Design the shaft of a 100 W servo motor. It carries ring magnets and must also close their magnetic circuit on the inside. Distances run from the output tip.

- Customer's coupling: 8 h6 up to the mounting face at 25 mm; key 3 x 3 x 14 mm, centred at 9 mm.
- Front bearing, 8 mm bore: 26.5 to 33.5 mm. A 0.2 mm shim and an 8 x 0.8 mm circlip hold it on the tip's side.
- Magnets, 14.4 mm bore: 40.85 to 75.85 mm, with a 2 mm thick ring of 10.6 mm bore at each end.
- Rear bearing, 6 mm bore: 82.1 to 88.1 mm, fitted from the rear.
- A fixed 7 mm hole surrounds the shaft near 90 mm.
- Encoder hub, 5 mm bore: stops on a 0.3 mm shim against a step at 91.8 mm and ends at 101 mm, with an M2.5 set screw at 95.2 mm. Its angle must follow the key.
- Loads: 78 N radial at 5 mm, 0.96 N m peak, 4,500 rpm.
- 20,000 a year.

The magnets need solid iron behind them, so I turn the 14.3 mm yoke in one piece with the shaft, from C45 bar. No press joint then has to carry the 0.96 N m, and yoke and bearing seats can be true to each other.

Apart from the circlip groove, the diameters fall from the yoke toward both ends, so every part slides on from its own side. The front seat is 8.005 mm and the output end 7.995 mm: the bearing passes the end lightly and is pressed only onto its seat. The rear seat is 6.005 mm, followed by a 5.8 mm neck. The seats are ground between centres.

The radial load acts 25 mm from the front bearing's centre. Bending there is 78 x 25 / 50.3 = 39 MPa. The 7.6 mm circlip groove, 21.4 mm from the load, sees 39 MPa too, which C45 bears even at a sharp groove.

A flat 0.3 mm deep and 4 mm long takes the set screw. It is milled in the same holding as the keyway, so hub and key agree in angle.

CAD program (build123d, mm):

```python
"""Shaft. In one piece with the magnets' yoke; origin on the tip, with the shaft running toward -Z.

Names that end in _Z are heights above the motor's rear face: the brief's distances are TIP_Z less these."""

from math import sqrt
from build123d import *

FACE_Z = 94.5
LEAD_IN = 0.3
SHEET_T = 0.35
SHEETS = 98  # stacked to length within 0.2: a sheet is added or left out
STACK_L = SHEETS * SHEET_T
STACK_Z = 44
SHAFT_D = 8
SHAFT_H6 = 7.995  # 8 h6
TIP_Z = FACE_Z + 25
KEY = (3, 14)  # DIN 6885 A 3 x 3 x 14
KEYWAY_W, KEYWAY_DEPTH = 2.98, 1.8  # DIN 6885, 3 P9
KEY_Z = TIP_Z - 9
CENTRE_HOLE_D = 2.4
FRONT_BEARING = (8, 22, 7, 12.5)  # 608: bore, outside, width, inner ring
FRONT_BEARING_Z = 86
REAR_BEARING = (6, 17, 6, 9.6)  # 606
REAR_BEARING_Z = 31.4
JOURNAL_OVER = 0.005  # k5
GROOVE = (7.6, 0.9)  # DIN 471 8
CLIP_T = 0.8
CLIP_SHIM = (8.05, 14, 0.2)  # DIN 988 8 x 14, picked from 0.1 to 0.4 so that the circlip just enters
COLLAR_D = 10.5
YOKE_D, YOKE_L = 14.3, 35  # the yoke is turned with the shaft
YOKE_Z = STACK_Z + (STACK_L - YOKE_L) / 2
REAR_SHOULDER_D = 8
NECK_D = 5.8
TAIL_D, TAIL_Z, TAIL_TOP_Z = 5, 18.5, 27.7
TAIL_H5 = 4.997  # 5 h5
TAIL_FLAT = (0.3, 4)  # depth, length; in line with the keyway, from which the magnetising fixture takes its angle too
BALANCE_T = 2
SET_SCREW_Z = 24.3
RETAINER_Z = FRONT_BEARING_Z + FRONT_BEARING[2]
CLIP_Z = RETAINER_Z + CLIP_SHIM[2]
GROOVE_Z = CLIP_Z + CLIP_T - GROOVE[1]  # the circlip bears on the groove's outer flank
SHAFT_STEPS = [(SHAFT_H6, GROOVE_Z + GROOVE[1]), (GROOVE[0], GROOVE_Z), (SHAFT_D + JOURNAL_OVER, FRONT_BEARING_Z), (COLLAR_D, YOKE_Z + YOKE_L),
               (YOKE_D, YOKE_Z), (COLLAR_D, YOKE_Z - BALANCE_T - 0.5), (REAR_SHOULDER_D, REAR_BEARING_Z + REAR_BEARING[2]),
               (REAR_BEARING[0] + JOURNAL_OVER, REAR_BEARING_Z - 0.5), (NECK_D, TAIL_TOP_Z), (TAIL_H5, TAIL_Z)]

length, centre = TIP_Z - TAIL_Z, CENTRE_HOLE_D / 2
with BuildPart() as shaft:
    with BuildSketch(Plane.XZ) as section:
        top = 0
        for d, end in SHAFT_STEPS:
            with Locations((0, top)):
                Rectangle(d / 2, top - end + TIP_Z, align=(Align.MIN, Align.MAX))
            top = end - TIP_Z
        edges = [((SHAFT_H6, TIP_Z), 0.5), (SHAFT_STEPS[7], 0.1), *((SHAFT_STEPS[k], LEAD_IN) for k in (4, 5, 9))]
        for (d, z), size in edges:
            chamfer(section.vertices().sort_by_distance((d / 2, z - TIP_Z))[0], size)
        Polygon((0, 0), (0, -centre * sqrt(3)), (centre, 0), align=None, mode=Mode.SUBTRACT)
        Polygon((0, -length), (centre, -length), (0, centre * sqrt(3) - length), align=None, mode=Mode.SUBTRACT)
    revolve()
    with BuildSketch(Plane.YZ.offset(SHAFT_D / 2 - KEYWAY_DEPTH)):
        with Locations((0, KEY_Z - TIP_Z)):
            SlotOverall(KEY[1], KEYWAY_W, rotation=90)
    extrude(amount=KEY[0], mode=Mode.SUBTRACT)
    with BuildSketch(Plane.YZ.offset(TAIL_D / 2 - TAIL_FLAT[0])):
        with Locations((0, SET_SCREW_Z - TIP_Z)):
            Rectangle(TAIL_D, TAIL_FLAT[1])
    extrude(amount=1, mode=Mode.SUBTRACT)

result = shaft.part
```
